The shell closes the back of a splash-proof prosthetic hand and comes off rearward for service, 150 a year. With z up from the wrist face, y to the back and x to the thumb, the hand's outside is 51 mm wide at z 22 and 85 at z 98, its back at y 21.5 and 33; the palm cover meets it on a plane from y 0 at z 22 to y 13 at z 115, and it leaves free a 42 mm neck, the thumb's window (x over 13.8, y under 4.5, z 31 to 58) and two finger forks, 13.4 wide at x 33 and -34, leaning 8° back and fanned 5.5° out. It also clears the thumb's lower lug (x over 12.8, y under 1, z 27.3 to 33.5), the cap on the little finger's fork, 13.4 wide with its back 16 mm behind the axle at y 13.2, z 112.9, and the fingers' cheeks, which need the room from y 5.8 to 28 above an edge that rises from z 100.6 to 106.5. The frame offers M2.5 threads facing back at x ±20, y 17, z 36, notches 5.6 wide under its deck (z 96) at x 20.6 and -22.2, their rear edge at y 15.5, and soft seals that reach, before they are squeezed, to 1.9 or 1.95 mm inside the outside at z 29 to 31, round the window and at z 98 to 100.

Clips, seal ribs and a curved outside in one thin part would need a costly mould with slides. At 150 a year, powder-printed PA12 avoids it.

- The wall is 1.5 mm on the back and 1.2 mm on the flanks, whose outside lies 0.3 mm deeper. Where the seals lie, ribs reach in to 2.4 mm, so the shell presses on them without being thick all over.
- Two clips, 5 mm wide and 2 mm thick, hook up into the deck's notches with 1.2 mm barbs. Their backs slope at 60°, so a firm pull lets them go.
- Two recessed M2.5 screws hold the lower end. Each post has a recess 0.75 mm deep for an O-ring of 1 mm cord, which is squeezed by 0.25 mm against the frame.
- The cut-outs clear the forks by 0.2 mm.
- A 4 mm notch in the lower edge takes a tool to start the shell off. Two 0.3 mm creases divide the back from its flanks.

CAD program (FreeCAD, mm):

```python
"""Back shell."""

import math
import FreeCAD as App
import Part
from FreeCAD import Vector

BACK_LEAN = 8  # the back of the hand, and the motors under it, lean outward
KNUCKLE_LINE = (0, 16, 114.5)  # origin of the leaning plane that carries the knuckles
FINGERS = {"index": (33.2, -2.5, -1, 5.5), "little": (-34, -2.5, -2, -5.5)}
SWIVEL = (26.5, -7)  # the thumb's rotation axis
PALM = [(22, 25.5, -21.5, 21.5, 0, 2.1, 2.1, 0), (25, 29.5, -23.5, 23.2, 0.5, 2.2, 2.2, 0), (29, 32.6, -25, 24.4, 1.2, 2.4, 2.3, 0), (34, 35.2, -25, 25.3, 2, 2.6, 2.4, 0.5),
        (42, 37.5, -22.5, 26.4, 3, 2.8, 2.6, 2.5), (51, 39.2, -17.5, 27.5, 4.3, 3, 2.8, 6.5), (59, 40.4, -13, 28.4, 5.4, 3.2, 3, 8), (66, 41.2, -10, 29.2, 6.4, 3.4, 3.2, 5),
        (74, 41.8, -7.5, 30.1, 7.5, 3.6, 3.4, 0.7), (84, 42.3, -5.5, 31.2, 8.9, 3.8, 4, 0), (98, 42.5, -3.8, 32.8, 10.9, 4, 5.2, 0), (115, 42.5, -2, 34.6, 13.1, 4, 6, 0)]
THENAR_X, THENAR_SPREAD = 24, 16
PAD_T, COVER_T, SHELL_T, SEAM_Y = 1.2, 1.2, 1.5, -3
PANEL, PANEL_STEP = [(-20, 20, 0), (20, 20, 0), (31, 62, 0), (37.5, 115, 0), (-37.5, 115, 0), (-31, 62, 0)], 0.3  # x and z of the two creases between the back's panel and its flanks
PRY_AT, PRY_W, PRY_TOP = 140, 4, 27  # a notch in the back shell's lower edge
HEM_Z, HEM_R = 22.6, 60  # the lower edge arches up at front and back
CREST_Z, CREST_R = 109.5, 210  # the back shell's upper edge
CHEEK_ROOM = [(5.8, 100.6, 0), (23, 102.5, 1), (28, 106.5, 0), (28, 125, 0), (5.8, 125, 0)]
WINDOW_X, WINDOW_Y, WINDOW_Z, WINDOW_R, SILL_GAP = 13.8, 4.5, (31, 58), 2.5, 0.7  # for the thumb; the shells stand clear of its lower lug
SHELL_SCREW_X, SHELL_SCREW_Z, SHELL_POST_Y, SHELL_SEAT_Y = 20, 36, 17, 19.3
SHELL_GLAND = (5.9, 0.75)
CATCH_X, CATCH_W, CATCH_T, CATCH_Y, BARB, BARB_NOSE, BARB_BACK = (20.6, -22.2), 5, 2, 15.5, 1.2, 3.8, 60  # the back shell's clips; their sloping backs let go at a firm pull
LINER = PAD_T + COVER_T  # the seals bear so far inside the palm's outside: on the cover, and on ribs in the back shell
LINING_T = 2
GASKET_T = 2
DECK_T = 2.1
DECK_TOP = 98.1
FOOT_TOP = 31
WORM_Y = 9.68
FORK_W = 13.4
FORK_BACK = 15.2
CAP_Z = -6
BODY_R = 6
TAIL_Y = -0.3
CAP_FRONT, CAP_EDGE, CAP_T, CAP_WRAP, CAP_CENTRE = 10.4, 14.5, 0.8, 80, (8.7, 3.1)  # the knuckle cap on the little finger's fork
LUG_D = 11
NECK_D = 42


def through(rows, count):
    """Rows at even steps, on curves that pass through the given ones and never overshoot them."""
    steps = [math.hypot(b[0] - a[0], max(abs(v - u) for u, v in zip(a[1:], b[1:])) / 2) for a, b in zip(rows, rows[1:])]
    rates = [[(v - u) / h for u, v in zip(a, b)] for a, b, h in zip(rows, rows[1:], steps)]
    slopes = [rates[0], *([2 * p * q / (p + q) if p * q > 0 else 0 for p, q in zip(a, b)] for a, b in zip(rates, rates[1:])), rates[-1]]
    out = []
    for i in range(count):
        s, k = i * sum(steps) / (count - 1), 0
        while k < len(steps) - 1 and s > steps[k]:
            s, k = s - steps[k], k + 1
        t, h = s / steps[k], steps[k]
        out.append([(1 + 2 * t) * (1 - t) ** 2 * a + t * (1 - t) ** 2 * h * p + t * t * (3 - 2 * t) * b + t * t * (t - 1) * h * q for a, b, p, q in zip(rows[k], rows[k + 1], slopes[k], slopes[k + 1])])
    return out


def oval(half, front, back, n_front, n_back, count, start):
    """Points round a section that is fuller than an ellipse, at even steps, from the angle start."""
    fine = []
    for k in range(361):
        t = math.radians(start + k)
        c, s = math.cos(t), math.sin(t)
        n, deep = (n_back, back) if s > 0 else (n_front, front)
        r = (abs(c) ** n + abs(s) ** n) ** (-1 / n)
        fine.append((half * r * c, deep * r * s))
    run = [0]
    for a, b in zip(fine, fine[1:]):
        run.append(run[-1] + math.dist(a, b))
    points, i = [], 0
    for k in range(count):
        s = run[-1] * k / count
        while run[i + 1] <= s:
            i += 1
        points.append([a + (b - a) * (s - run[i]) / (run[i + 1] - run[i]) for a, b in zip(fine[i], fine[i + 1])])
    return points


def lofted(rings):
    wires = []
    for ring in rings:
        curve = Part.BSplineCurve()
        curve.interpolate(Points=ring, PeriodicFlag=True, Parameters=[float(k) for k in range(len(ring) + 1)])
        wires.append(Part.Wire([curve.toShape()]))
    return Part.makeLoft(wires, True, False, False, 8)


def palm_form(wall=0):
    """The palm's outside, or the surface that lies wall inside it."""
    rows, rings = through(PALM, 24), []
    for k, (z, half, front, back, mid, n_front, n_back, ball) in enumerate(rows):
        a, b = rows[max(k - 1, 0)], rows[min(k + 1, len(rows) - 1)]
        side, fore, rear, bulge = ((b[i] - a[i]) / (b[0] - a[0]) for i in (1, 2, 3, 7))
        deep = mid - front - wall * math.hypot(1, fore - bulge / 2)
        ring = oval(half - wall * math.hypot(1, side), deep, back - mid - wall * math.hypot(1, rear), n_front, n_back, 36, 90)
        rings.append([Vector(x, mid + y - ball * math.exp(-(((x - THENAR_X) / THENAR_SPREAD) ** 2)) * (min(y, 0) / deep) ** 2, z) for x, y in ring])
    return lofted(rings)


def belt_runs(circles):
    """The straight runs of a belt round the circles: where each starts and ends."""
    runs = []
    for (ax, ay, ar), (bx, by, br) in zip(circles, [*circles[1:], circles[0]]):
        out = math.atan2(by - ay, bx - ax) - math.acos((ar - br) / math.hypot(bx - ax, by - ay))
        runs.append((Vector(ax + ar * math.cos(out), ay + ar * math.sin(out), 0), Vector(bx + br * math.cos(out), by + br * math.sin(out), 0)))
    return runs


def belt(circles):
    runs, edges = belt_runs(circles), []
    for (x, y, r), (before, arrive), (leave, onward) in zip(circles, [runs[-1], *runs], runs):
        if r > 0:
            middle = math.atan2(arrive.y + leave.y - 2 * y, arrive.x + leave.x - 2 * x)
            edges.append(Part.Arc(arrive, Vector(x + r * math.cos(middle), y + r * math.sin(middle), 0), leave).toShape())
        edges.append(Part.LineSegment(leave, onward).toShape())
    return Part.Face(Part.Wire(edges))


def placed(placement, shape):
    return shape.transformed(placement.toMatrix())


def pos(x, y, z):
    return App.Placement(Vector(x, y, z), App.Rotation())


def turn(axis, angle):
    return App.Placement(Vector(0, 0, 0), App.Rotation(Vector(*axis), angle))


def slab(circles, width, x=0):
    """A side outline, extruded along x."""
    return placed(pos(x - width / 2, 0, 0) * turn((1, 1, 1), 120), belt(circles)).extrude(Vector(width, 0, 0))


def upright(circles, y, depth):
    """An outline in x and z, extruded along y."""
    return placed(pos(0, y, 0) * turn((1, 0, 0), 90), belt(circles)).extrude(Vector(0, depth, 0))


def block(x, y, z):
    return Part.makeBox(x[1] - x[0], y[1] - y[0], z[1] - z[0], Vector(x[0], y[0], z[0]))


def rod(d, start, end):
    return Part.makeCylinder(d / 2, math.dist(start, end), Vector(*start), Vector(*end) - Vector(*start))


def prism(circles, z):
    """A plan outline, extruded between two heights."""
    return placed(pos(0, 0, z[0]), belt(circles)).extrude(Vector(0, 0, z[1] - z[0]))


def both(half):
    return -half, half


HAND = pos(*KNUCKLE_LINE) * turn((1, 0, 0), -BACK_LEAN)
KNUCKLE = {name: HAND * pos(x, y, z) * turn((0, 1, 0), fan) for name, (x, y, z, fan) in FINGERS.items()}


def rounded_box(x, y, r):
    return [(x[0] + r, y[0] + r, r), (x[1] - r, y[0] + r, r), (x[1] - r, y[1] - r, r), (x[0] + r, y[1] - r, r)]


def fork_plan(play):
    """A fork's body, seen along its motor."""
    half, back = FORK_W / 2 + play, WORM_Y + BODY_R + play
    return [(-half, TAIL_Y, 0), (half, TAIL_Y, 0), *rounded_box(both(half), (0, back), BODY_R + play)[2:]]


def cap_form():
    half, z = FORK_W / 2, CAP_CENTRE[1]
    corners = [Vector(half, CAP_EDGE, z), Vector(half, CAP_FRONT, z), Vector(-half, CAP_FRONT, z), Vector(-half, CAP_EDGE, z)]
    edges = [Part.LineSegment(a, b).toShape() for a, b in zip(corners, corners[1:])]
    edges.append(Part.Arc(corners[3], Vector(0, FORK_BACK + CAP_T, z), corners[0]).toShape())
    section = Part.Face(Part.Wire(edges))
    skirt = section.extrude(Vector(0, 0, -(CAP_CENTRE[1] - CAP_Z - 0.2)))
    wrap = section.revolve(Vector(0, *CAP_CENTRE), Vector(1, 0, 0), CAP_WRAP)
    return skirt.fuse(wrap).removeSplitter()


FROM_BACK = turn((1, 0, 0), -90)  # a screw's head toward the back


def window(more=0):
    """The thumb's opening, through the front and the side."""
    outline = rounded_box((WINDOW_X - more, 70), (WINDOW_Z[0] - more, WINDOW_Z[1] + more), WINDOW_R + more)
    return upright(outline, WINDOW_Y + more, -50)


def palm_openings():
    """Lower edge, neck, thumb window, and the room for the thumb's lower lug and the fingers' cheeks."""
    hem = block(both(60), both(40), (10, 50)).cut(rod(2 * HEM_R, (-70, 0, HEM_Z + HEM_R), (70, 0, HEM_Z + HEM_R)))
    sill = block((WINDOW_X - 2 - SILL_GAP, 50), (SWIVEL[1] - LUG_D / 2 - SILL_GAP, 1 + SILL_GAP), (HEM_Z - 1, WINDOW_Z[0] + WINDOW_R))
    return [hem, rod(NECK_D + 0.6, (0, 0, 15), (0, 0, FOOT_TOP + 0.3)), window(), sill, slab(CHEEK_ROOM, 120)]


def behind_seam(y):
    return placed(HAND, block(both(70), (y, 70), (-130, 30)))


SHELL_POSTS = [pos(x, SHELL_POST_Y, SHELL_SCREW_Z) * FROM_BACK for x in both(SHELL_SCREW_X)]


def bulkhead():
    """The floor and the lining of the thumb's window, reaching out past the shells."""
    return block(both(60), both(40), (FOOT_TOP - LINING_T, FOOT_TOP)).fuse(window(LINING_T)).removeSplitter().cut(window()).removeSplitter()


def seal_band():
    return bulkhead().cut(block((WINDOW_X + WINDOW_R, 80), (-60, WINDOW_Y), (0, WINDOW_Z[0] + WINDOW_R))).removeSplitter()


def barb():
    """A clip's barb."""
    under = DECK_TOP - DECK_T
    back = lambda z: (CATCH_Y - (z - under) / math.tan(math.radians(BARB_BACK)), z, 0)
    y, top, _ = back(under + BARB)
    return [(CATCH_Y - BARB_NOSE, under - 0.3, 0), back(under - 0.3), (y, top, 0), (y - 0.5, top, 0)]


under = DECK_TOP - DECK_T - 0.1
clips = [block((x - CATCH_W / 2, x + CATCH_W / 2), (CATCH_Y - BARB_NOSE, 40), (under - CATCH_T, under)).fuse(slab(barb(), CATCH_W, x)).removeSplitter() for x in CATCH_X]
liner = palm_form(LINER)
seal_ribs = [band.cut(liner) for band in (seal_band(), block(both(60), both(60), (DECK_TOP - 0.3, DECK_TOP + GASKET_T + 0.3)))]
room = palm_form(SHELL_T).cut([*[placed(post, rod(8, (0, 0, 0), (0, 0, 15))) for post in SHELL_POSTS], *clips, *seal_ribs])
crest = block(both(60), both(60), (100, 130)).cut(rod(2 * CREST_R, (0, -70, CREST_Z - CREST_R), (0, 70, CREST_Z - CREST_R)))
flanks = block(both(60), (-5, 60), (21, 114)).cut([upright(PANEL, -10, 80), palm_form(PANEL_STEP)])
hem, *openings = palm_openings()

shell = palm_form().cut(crest).cut(hem).cut(room).common(behind_seam(SEAM_Y))
for opening in (*openings, flanks, placed(turn((0, 0, 1), PRY_AT), block((0, 40), both(PRY_W / 2), (0, PRY_TOP)))):
    shell = shell.cut(opening)
for name in ("index", "little"):
    shell = shell.cut(placed(KNUCKLE[name], prism(fork_plan(0.2), (-11, 0))))
shell = shell.cut(placed(KNUCKLE["little"] * pos(-0.1, 0.3, -0.3), cap_form()))
for post in SHELL_POSTS:
    shell = shell.cut(placed(post, rod(2.8, (0, 0, 0), (0, 0, 12))))
    shell = shell.cut(placed(post, rod(5.4, (0, 0, SHELL_SEAT_Y - SHELL_POST_Y), (0, 0, 24))))
    shell = shell.cut(placed(post, rod(SHELL_GLAND[0], (0, 0, 0), (0, 0, SHELL_GLAND[1]))))

unified = Part.ShapeUpgrade.UnifySameDomain(shell)
unified.build()
result = unified.shape()
Part.show(result)
```
